We need the driven shaft end of a flail rotor. It is welded into the rotor's tube, and carries a bearing and a belt pulley.

All positions are in mm outward from the tube's end face:
- tube 133 outside, 8 wall
- a fixed housing nose of 100 diameter reaches into the tube, to -17
- shaft seal for a 50 shaft, -15 to -7
- bearing 40 x 80 x 28, -5 to 23
- loose spacer, 23 to 64
- pulley, bore 40, 64 to 127, with a 12 x 8 x 50 key in its middle; a washer and an M12 bolt clamp the stack

Speed is 2,500 rpm and peak torque 105 N m. The belts pull sideways with about 3 kN. Stones strike the rotor, and it must run true after welding. 60 a year.

The belts overhang the bearing's middle by 86.5 mm, so the journal bends with 3 kN x 86.5 = 260 N m. On 40 mm that is 41 MPa, and torque adds 8 MPa of shear. Plain S355 is strong enough, and it welds well to the tube.

A plug of 116.6 x 50 mm fits the 117 bore and holds the stub square. Its face lies 20 mm inside the tube, which leaves room for the weld and 3 mm to the housing's nose. A 50 mm land follows for the seal, and its end is the bearing's shoulder. The 40 mm journal stops 1 mm short of the pulley's face, so the washer clamps the pulley, not the shaft.

The stub is turned, with a milled keyway 5.4 deep and an M12 thread 28 deep. Journal and land are ground to size only after welding and straightening. Turned to their finished size, they would have nothing left to grind, and the rotor would keep whatever run-out the weld leaves. So the program draws them with 0.4 mm a side to spare, at 40.81 and 50.8 mm. Grinding brings them to 40.01 and 50 mm, and leaves the keyway 5 deep.

CAD program (FreeCAD, mm):

```python
"""Drive stub, as turned for welding: journal and land are ground later. z runs outward from the plug's outer face, which lies 20 mm inside the tube's end face."""

import FreeCAD as App
import Part
from FreeCAD import Vector

X = Vector(1, 0, 0)
Z = Vector(0, 0, 1)
RIGHT, LEFT = -1, 1
PRESS = 0.01
WELD_PLAY = 0.4  # off the plug's diameter, so that it enters the tube
ROTOR_BEARING = (40, 80, 28, 54)  # sealed spherical roller bearing BS2-2208-2RS: bore, outside, width, shoulder
AXLE_TAP = 28
HEAD_Y = 735
END_T = 10
HOUSING_L = 50
SEAL, FLOAT = (50, 72, 8), 2  # the shaft seal's bore, outside and width; the gap between the bearing and the end of its housing's bore
SEAT_Y = HEAD_Y + END_T - HOUSING_L + SEAL[2] + 2
BEARING_Y = SEAT_Y + FLOAT
ROTOR_D = 133
ROTOR_WALL = 8
PLUG_Y = 692
PLUG_T = 50
PULLEY_Y = 776
PULLEY_W = 63
KEY = (12, 8, 50)
KEY_DEPTH = 5


def drill(shape, points, way, diameter, depth):
    """Sinks holes into the shape, from the points along way."""
    return shape.cut([Part.makeCylinder(diameter / 2, depth, p, way) for p in points])


def turned(profile):
    """Revolves (diameter, z) corners about z."""
    points = [Vector(d / 2, 0, z) for d, z in profile]
    return Part.Face(Part.makePolygon(points + points[:1])).revolve(Vector(0, 0, 0), Z, 360)


STUB_END = {RIGHT: BEARING_Y + ROTOR_BEARING[2] - 1, LEFT: PULLEY_Y + PULLEY_W - 1}
PLUG_D = ROTOR_D - 2 * ROTOR_WALL - WELD_PLAY
side = LEFT
stock = 0.4  # a side, on journal and land: ground off once the rotor is welded and straightened

shoulder, end, journal, land = BEARING_Y - PLUG_Y, STUB_END[side] - PLUG_Y, ROTOR_BEARING[0] + PRESS, SEAL[0] + 2 * stock
stub = turned([(0, -PLUG_T), (PLUG_D - 2, -PLUG_T), (PLUG_D, 1 - PLUG_T), (PLUG_D, 0), (land, 0), (land, shoulder - 1 - stock), (SEAL[0] - 2, shoulder),
               (journal + 2 * stock, shoulder), (journal + 2 * stock, end - 1 - stock), (journal - 2, end), (0, end)])
stub = drill(stub, [Vector(0, 0, end)], -Z, 12, AXLE_TAP)
if side == LEFT:
    # the keyway, from its floor out past the journal
    floor, middle = journal / 2 - KEY_DEPTH, PULLEY_Y + PULLEY_W / 2 - PLUG_Y
    r, reach = KEY[0] / 2, (KEY[2] - KEY[0]) / 2
    a, b = Vector(floor, -r, middle - reach), Vector(floor, -r, middle + reach)
    c, d = Vector(floor, r, middle + reach), Vector(floor, r, middle - reach)
    slot = Part.Wire([
        Part.LineSegment(a, b).toShape(),
        Part.Arc(b, Vector(floor, 0, middle + reach + r), c).toShape(),
        Part.LineSegment(c, d).toShape(),
        Part.Arc(d, Vector(floor, 0, middle - reach - r), a).toShape(),
    ])
    stub = stub.cut(Part.Face(slot).extrude(X * (KEY_DEPTH + stock + 1)))

result = stub
Part.show(result)
```
